A sprung lever presses a roller onto solder wire. This part backs the spring, lets the user set its force, and stops the lever when it is pushed open.

Datum: x right, z up, y = 0 on the front of the feeder's plate, positive to the rear.

- Plate: M3 clearance holes at x = -27, z = -24 and -10, 6 mm thick, screwed from behind.
- Spring: 5.5 across, along x at y = -5, z = -17, its fixed end at x = -22.
- Lever: pivot at x = -13, z = 32, left face at x = -17.5 when closed, with a 6.2 mm bore for the spring. At z = 0 it must open at least 2 mm, and it must stop before the spring closes solid, at about 6.7 degrees.
- Case round it: inner walls at x = -33 and z = -30.5, with a key hole on the spring's axis at the left.
- Spring force up to 16 N, plus a finger's push.
- Yearly quantity 200.

Setting the force from outside the case calls for a screw on the spring's axis. The end of an M6 set screw serves as the seat, though its chamfered point carries the 5.5 mm spring only near the coil's inner edge. A key reaches the screw through the case.

The block round it is 9 × 12 × 22 mm, milled from 6061 and anodised. Its M6 thread carries 16 N easily. Two M3 threads from the rear lie 7 mm above and below the screw, which leaves 2.5 mm between the threads.

The right face, at x = -22.5, is also the lever's stop. The lever meets its lower edge, 60 mm below the pivot, after 5 mm of travel: 4.75 degrees. At the roller, 32 mm below the pivot, that opens 2.65 mm, enough to thread 1.6 mm wire, and with the screw's end at x = -22 the spring is not yet solid: it has 1.6 mm left. From there the screw may go in by half a turn at most. Further in, its point catches the lower rim of the lever's bore, which has risen 0.5 mm at the stop, before the lever meets the block; after 1.6 mm the spring's travel would be gone too. Backing it out lowers the force for only 0.5 mm; then the 5.5 mm coil rests on the block, as it can't enter the thread's 5 mm core. On the left, 1.5 mm stays free to the case.

CAD program (build123d, mm):

```python
"""Spring seat. Its set screw sets the roller's pressure"""

from build123d import *

UP = (0, 0, 1)
LEFT = (-1, 0, 0)
RIGHT = (1, 0, 0)
BACK = (0, 1, 0)
CUT = Mode.SUBTRACT
SEAT_X, SEAT_HALF, SEAT_H, SEAT_SCREWS = (-31.5, -22.5), 11, 12, (-7, 7)
FEED_SPRING_AT = (-5, -17)


def on(point, way=UP):
    across = RIGHT if abs(way[0]) < 0.01 else BACK
    return Location(Plane(point, x_dir=across, z_dir=way))


def block(x, y, z, mode=Mode.ADD):
    with Locations((sum(x) / 2, sum(y) / 2, sum(z) / 2)):
        Box(abs(x[1] - x[0]), abs(y[1] - y[0]), abs(z[1] - z[0]), mode=mode)


def holes(points, way, d, depth):
    with Locations(*[on(p, way) for p in points]):
        Cylinder(d / 2, depth, align=(Align.CENTER, Align.CENTER, Align.MAX), mode=CUT)


SEAT_HOLES = [(sum(SEAT_X) / 2, FEED_SPRING_AT[1] + z) for z in SEAT_SCREWS]

with BuildPart() as seat:
    block(SEAT_X, (-SEAT_H, 0), (FEED_SPRING_AT[1] - SEAT_HALF, FEED_SPRING_AT[1] + SEAT_HALF))
    holes([(SEAT_X[0], *FEED_SPRING_AT)], LEFT, 6, SEAT_X[1] - SEAT_X[0])
    holes([(x, 0, z) for x, z in SEAT_HOLES], BACK, 3, SEAT_H)

result = seat.part
```
